This pawl turns the ratchet of a strap tensioner on the lever's down stroke. Datum: the shaft axis, lever down, x forward and z up, in mm.

It swings on an 8 mm dowel at x −32, z 12, in a lever slot 12 wide. The slot's back comes within 13 of the dowel's axis. The ratchet has a 20 radius, is 11.5 wide and has 22 teeth. Their faces are hooked 6°, flat for 1 mm, above gullets of 1.3 radius. The pawl meets a face 22° below horizontal, behind the shaft, and pushes it down with up to 4.1 kN.

A coil spring round the dowel, 11.2 outside and 3.8 long, presses it in with 0.19 Nm. The spring's leg points forward and up at 30°, its outer side 5.6 from the dowel's axis.

The packer must be able to lift the pawl out with his thumb, from above the lever, whose top is 25 above the dowel. 3,000 a year.

One outline does three jobs, so I investment cast it in 42CrMo4, ream the bore to 8.2 mm and harden it. Cutting this shape from bar would cost far more machining.

The nose is 11.5 mm wide, as wide as the ratchet. It lies flat on the tooth's face: 4,100 / (11.5 × 1) = 360 MPa. Its tip has a radius of 1.28 mm to fit the gullet, and the hooked face draws it in under load.

The eye has a radius of 12 mm, leaving 7.9 mm of metal round the bore, except where the spring's recess cuts in. It clears the ratchet's tips by 2.2 mm and the slot's back by about 1 mm. Nose, heel and tail leave it with 4 mm radii.

The tail rises about 43 mm above the dowel, well clear of the lever, so the thumb needs only 190 / 42 = 4.5 N. A heel behind the eye meets the slot's back and limits that movement. The spring lies in a recess 4.5 mm deep in one side and bears under the tail.

The part in CadQuery (millimetres):

```python
"""Drive pawl. The origin is on the dowel's axis, midway across the pawl, with x forward and y up. It is drawn lifted 6.2 degrees off its seat."""

from math import cos, hypot, radians, sin, tan
import cadquery as cq


def polar(radius, angle):
    return cq.Vector(radius * cos(radians(angle)), radius * sin(radians(angle)))


def turned(point, angle):
    return polar(point.x, angle) + polar(point.y, angle + 90)


DRIVE_PIN = cq.Vector(-32, 12)
PIN_D = 8
TOUCH = 0.02
RATCHET_HALF = 5.75
RATCHET_R = 20
GULLET_R = 1.3
FACE_LENGTH = 1
HOOK = 6
LONG_SEAT = 18.5
OVERRUN = 3.5  # degrees that a full stroke turns a tooth past LONG_SEAT, where another pawl holds the ratchet; strap in the tool takes up to 2 of them
DRIVE_SEAT = LONG_SEAT + OVERRUN + 180
DRIVE_LIFT = 6.2
PAWL_BORE = 8.2
NOSE_WEDGE = 42
ROOT_R = 0.6
TAIL = [(4.5, 9), (13.5, 40, 1.5), (11, 43.5, 2), (6.5, 40.5, 2), (-4.3, 9)]
PAWL_HEEL = [(-20, -1.5, 3), (-7, -12.3, 12)]  # meets the slot's back when the thumb lifts the pawl
DRIVE_EYE_R, DRIVE_BLEND = 1.5 * PIN_D, 4  # the drive pawl's eye lies inside the fork
DRIVE_RECESS, DRIVE_BAND = 4.5, 7  # room for the spring
DRIVE_SPRING = {"wire": 1.2, "radius": 5, "enters": 210}  # its last leg bears on the slot's back


def outline(corners):
    """A polygon with rounded corners, as a sketch."""
    points = [c[:2] for c in corners]
    sketch = cq.Sketch().polygon([*points, points[0]])
    for x, y, *radius in corners:
        if any(radius):
            nearest = cq.selectors.NearestToPointSelector((x, y, 0))
            sketch = sketch.vertices(nearest).fillet(radius[0]).reset()
    return sketch


def corner(point, radius=0):
    return point.x, point.y, radius


def spring_face(spring, heading, along):
    """A point of the face that a spring's leg bears on, from the coil's centre."""
    return polar(spring["radius"] + spring["wire"] / 2 + TOUCH, heading - 90) + polar(along, heading)


def tooth_face(along):
    """A point on the line of a tooth's face, so far out from its tip."""
    return cq.Vector(RATCHET_R, 0) + polar(along, -HOOK)


def pawl_nose(pin, seat, lift, throat):
    """Three corners of a nose, seen from the pawl's pin. It lies flat on a tooth's face at the seat's angle, and is drawn lifted from there."""
    radius = GULLET_R - TOUCH
    point = tooth_face(-FACE_LENGTH - radius / tan(radians(NOSE_WEDGE / 2)))
    corners = (tooth_face(2), 2), (point, radius), (point + polar(throat, -HOOK - NOSE_WEDGE), 2)
    return [corner(turned(turned(p - cq.Vector(0, TOUCH), seat) - pin, -lift), r) for p, r in corners]


def is_root(edge):
    """Whether an upright edge is a root of heel, nose or tail on the eye."""
    center = edge.Center()
    return abs(hypot(center.x, center.y) - DRIVE_EYE_R) < 0.001 and abs(center.y) > 1


nose = pawl_nose(DRIVE_PIN, DRIVE_SEAT, DRIVE_LIFT, 10)
underside = cq.Workplane("XY", origin=(0, 0, -RATCHET_HALF))
arms = underside.placeSketch(outline([*PAWL_HEEL, *nose, (11, -3), *TAIL])).extrude(2 * RATCHET_HALF)
pawl = (
    underside.circle(DRIVE_EYE_R)
    .extrude(2 * RATCHET_HALF)
    .union(arms)
    .edges("|Z")
    .filter(is_root)
    .fillet(DRIVE_BLEND)
    .faces(">Z")
    .workplane(origin=(0, 0, 0))
    .hole(PAWL_BORE)
)

# the spring lies here and bears under the tail
front, rear = (spring_face(DRIVE_SPRING, DRIVE_SPRING["enters"], s) for s in (-20, -3))
recess = (
    underside.placeSketch(
        outline([corner(front), corner(rear, 2), (-20, rear.y), (-20, -20), corner(polar(DRIVE_BAND, -50), 3), (front.x, 0)])
    )
    .extrude(DRIVE_RECESS)
    .faces(">Z")
    .edges()
    .fillet(ROOT_R)
)

result = pawl.cut(recess)
```
